- Left upright of a robot's bridge. The right one is its mirror image but for the belt and cable holes; any dedicated tool must serve both.
- Datum: foot centre; x towards the beam, y rearward, z up. The foot's seat is 27 x 110. A 3 mm cap brings the top to z 520.
- Foot: M6 from below at x ±6, y ±34; 5 mm pins at x 7, y ±49.5, the front one locating.
- Beam against the inner face: M6 into it at y ±34, z 394.5 and 510.5; its 5 mm pins at y −10, z 409 and 496.
- Belt jack screw, M4, through the inner face at y 0, z 452.5, turned from outside.
- Front facing: M4 at z 14, 198, 390. Cap: M3 at y ±48.5.
- Load: 130 N down; 60 N along x from the head's drive, shared by both columns. The beam's underside is at z 385.
- 500 a year, indoors.

A constant section with holes suits an extrusion in 6063, sawn to 517 mm, drilled and tapped. The shallow flute in the inner face is off centre, but a bar turned end for end gives the other hand, so one die is enough.

The side walls are 5 mm. Two solid webs, 12 mm thick, stand at y ±34. They take the foot threads, and the beam's screws pass through them, so tightening cannot crush the hollow. The end walls are 11 mm, enough for the facing's threads and the foot pins.

Sideways, I is about 150,000 mm⁴. With rigid joints the pair gives 60 x 385³ / (24 x 69,000 x 150,000) = 0.014 mm.

The front foot pin has a close hole and the rear one 5.5 mm. The beam's pins get a hole and a slot. A 9 mm hole in the outer wall lets the jack screw's head through to the inner wall.

CAD program (build123d, mm):

```python
"""Left column."""

import itertools
from build123d import *

PITCH = {3: 0.5, 4: 0.7, 5: 0.8, 6: 1.0, 8: 1.25}  # ISO metric coarse
CLEARANCE = {3: 3.4, 4: 4.5, 5: 5.5, 6: 6.6, 8: 9}
COUNTERBORE = {3: 6.5, 4: 8, 5: 9.5, 6: 11}
SUNK = {3: 3.5, 4: 4.5, 5: 5.5, 6: 6.5}  # depth of a counterbore
DOWEL_D = 5
DOWEL_DEEP = 10
DOWEL_SLOT = (6, 5.03)  # takes the second pin of a pair, and points at the first
DOWEL_FREE = 5.5  # for all foot dowels but one: the bridge is swung about that one until X is square to Y, then bolted
BASE_H = 135
FOOT_H = 12
DECK = FOOT_H + BASE_H
COLUMN_W = 27
COLUMN_H = 520
COLUMN_D = 110
FACING_T = 2
CAP_T = 3
BRIDGE_Y, TOP = 130, DECK + COLUMN_H
COLUMN_Y = BRIDGE_Y + FACING_T + COLUMN_D / 2
COLUMN_WALL, COLUMN_END, COLUMN_WEB, COLUMN_WEB_Y, FOOT_SCREW_X = 5, 11, 12, 34, 6
FOOT_DOWEL = (-7, 49.5)
BEAM_DOWEL = (43.5, 5)
FLUTE_Y, FLUTE_W, FLUTE_DEPTH = 11, 28, 1
FACING_SCREWS = (14, 198, 390)
BEAM_H = 135
BEAM_FRONT = 50
BOSS_Y = 58
CAP_SCREW_Y = 48.5
TENSION_T = 10
RIGHT = (1, 0, 0)
LEFT = (-1, 0, 0)
FORE = (0, -1, 0)
UP = (0, 0, 1)
DOWN = (0, 0, -1)
WEB_Y, BEAM_Z = BRIDGE_Y + FACING_T + BEAM_FRONT, TOP - BEAM_H / 2


def both(half, middle=0):
    return middle - half, middle + half


def grid(*axes):
    """Every point that the given values of x, y and z make."""
    return list(itertools.product(*[a if isinstance(a, (list, tuple)) else [a] for a in axes]))


def level(points, z):
    return [(p[0], p[1], z) for p in points]


FOOT_SCREWS = grid(both(FOOT_SCREW_X), both(COLUMN_WEB_Y))
FOOT_DOWELS = grid(FOOT_DOWEL[0], both(FOOT_DOWEL[1]))
BEAM_DOWELS = grid(both(BEAM_DOWEL[0]), BEAM_DOWEL[1])


def mouths(points, way):
    """A place at each point, with z looking out of the face."""
    return [Plane(p, z_dir=way).location for p in points]


def drill(points, way, d, depth):
    with Locations(*mouths(points, way)):
        Cylinder(d / 2, depth, align=(Align.CENTER, Align.CENTER, Align.MAX), mode=Mode.SUBTRACT)


def tap(points, way, m, depth, blind=False):
    """Threads at their major diameter; a blind one is drilled three pitches deeper."""
    drill(points, way, m, depth)
    if blind:
        drill(points, way, round(m - PITCH[m], 1), depth + 3 * PITCH[m])


def counterbore(points, way, m, depth, sunk=None):
    drill(points, way, CLEARANCE[m], depth)
    drill(points, way, COUNTERBORE[m], sunk or SUNK[m])


def pad(plane, size, radius, amount, at=((0, 0),), mode=Mode.ADD):
    """Rectangles with round corners, extruded from a plane; with the full radius they are slots."""
    with BuildSketch(plane) as outline:
        with Locations(*at):
            if 2 * radius < min(size):
                RectangleRounded(*size, radius)
            else:
                SlotOverall(max(size), min(size), rotation=90 * (size[1] > size[0]))
    extrude(outline.sketch, amount, dir=plane.z_dir, mode=mode)


def window(plane, size, radius, amount, at=((0, 0),)):
    pad(plane, size, radius, amount, at, Mode.SUBTRACT)


def dowel_pair(points, way, depth):
    """A reamed hole for the first pin, and a slot for the second."""
    hole, slot = map(Vector, points)
    drill([hole], way, DOWEL_D, depth)
    window(Plane(slot, slot - hole, way), DOWEL_SLOT, DOWEL_SLOT[1] / 2, -depth)


def column_section(side):
    """Hollow extrusion with two webs for the screws and a flute in its inner face; side is 1 on the right."""
    bore, inner, outer = COLUMN_W - 2 * COLUMN_WALL, COLUMN_WEB_Y + COLUMN_WEB / 2, COLUMN_D / 2 - COLUMN_END
    with BuildSketch() as section:
        RectangleRounded(COLUMN_W, COLUMN_D, 0.5)
        RectangleRounded(bore, 2 * COLUMN_WEB_Y - COLUMN_WEB, 3, mode=Mode.SUBTRACT)
        with Locations(*grid(0, both((inner + outer) / 2))):
            RectangleRounded(bore, outer - inner, 1.5, mode=Mode.SUBTRACT)
        with Locations((-side * COLUMN_W / 2, FLUTE_Y)):
            RectangleRounded(2 * FLUTE_DEPTH, FLUTE_W, 0.8, mode=Mode.SUBTRACT)
    return section.sketch


def column_dowels(side):
    """The mouths of the dowel holes in the foot, and of those in the inner face."""
    return [(side * x, y, 0) for x, y in FOOT_DOWELS], [(-side * COLUMN_W / 2, WEB_Y - z - COLUMN_Y, BEAM_Z - DECK + y) for y, z in BEAM_DOWELS]


def column(side):
    in_foot, in_face = column_dowels(side)
    extrude(column_section(side), COLUMN_H - CAP_T)
    drill(in_foot[:1], DOWN, DOWEL_D, DOWEL_DEEP)
    drill(in_foot[1:], DOWN, DOWEL_FREE, DOWEL_DEEP)
    dowel_pair(in_face, (-side, 0, 0), COLUMN_WALL)
    tap(level(FOOT_SCREWS, 0), DOWN, 6, 16, blind=True)
    counterbore(grid(side * COLUMN_W / 2, both(COLUMN_WEB_Y), both(BOSS_Y, BEAM_Z - DECK)), (side, 0, 0), 6, COLUMN_W)
    tap(grid(0, -COLUMN_D / 2, FACING_SCREWS), FORE, 4, COLUMN_END)
    tap(grid(0, both(CAP_SCREW_Y), COLUMN_H - CAP_T), UP, 3, 7, blind=True)


jack = (WEB_Y + TENSION_T / 2 - COLUMN_Y, BEAM_Z - DECK)
with BuildPart() as post:
    column(-1)
    drill([(-COLUMN_W / 2, *jack)], LEFT, 9, COLUMN_WALL)  # way to the X belt's jack screw
    drill([(COLUMN_W / 2, *jack)], RIGHT, CLEARANCE[4], COLUMN_WALL)

result = post.part
```
